A chair caster's nylon body turns on a steel stem, and hangs from it when the chair is lifted. This part keeps the two together, out of sight in the body's bore.

- Stem: 9.3 mm thick, 9.1 mm near its tip, with a groove 7.9 mm across and 3.2 mm wide. The part goes on over the tip.
- Bore: the mouth is 11.2 mm wide and narrows through a cone to 9.5 mm. Just below is a groove 10 mm across, 3.8 mm wide at its floor, with 45° flanks.
- The stem is pressed in once, blind, and must then be caught without further work.
- The stem must still turn freely.
- The catch must hold 200 N, as the chair's socket should let go first.
- Grease is present. A million are needed each year.

The part has to shrink, pass a 9.5 mm bore and open again unseen, so it is a split ring of spring steel. Closed, it has only (9.5 − 7.9) / 2 = 0.8 mm between stem and bore. I use flat wire 0.7 mm thick and 3 mm high: thin enough to bend without a set, and tall enough to resist being closed by the groove's flank.

It is wrapped round a mandrel to 10.2 mm. Springing it over the stem strains it 0.37%, and the bore 0.59%, both elastic. The 45° gap leaves room to close.

At depth it opens to 10 mm and presses lightly on the groove's floor, so it stays with the body. Inside it is then 8.6 mm across: clear of the stem's groove root, but 0.35 mm a side under the 9.3 mm shoulder. Its catch in the nylon is 0.25 mm a side. I estimate 300 N to pull it out, to be tested.

The model, in CadQuery:

```python
"""Retaining ring."""

import cadquery as cq

KEEP_RING_D, KEEP_T, KEEP_H = 10.2, 0.7, 3  # flat wire, at its free size: it presses out into the body's groove
RING_ARC = 315  # leaves the gap that lets a ring close

ring = (
    cq.Workplane("XZ")
    .moveTo((KEEP_RING_D - KEEP_T) / 2, 0)
    .rect(KEEP_T, KEEP_H)
    .revolve(RING_ARC, (0, 0, 0), (0, 1, 0))
)

result = ring
```
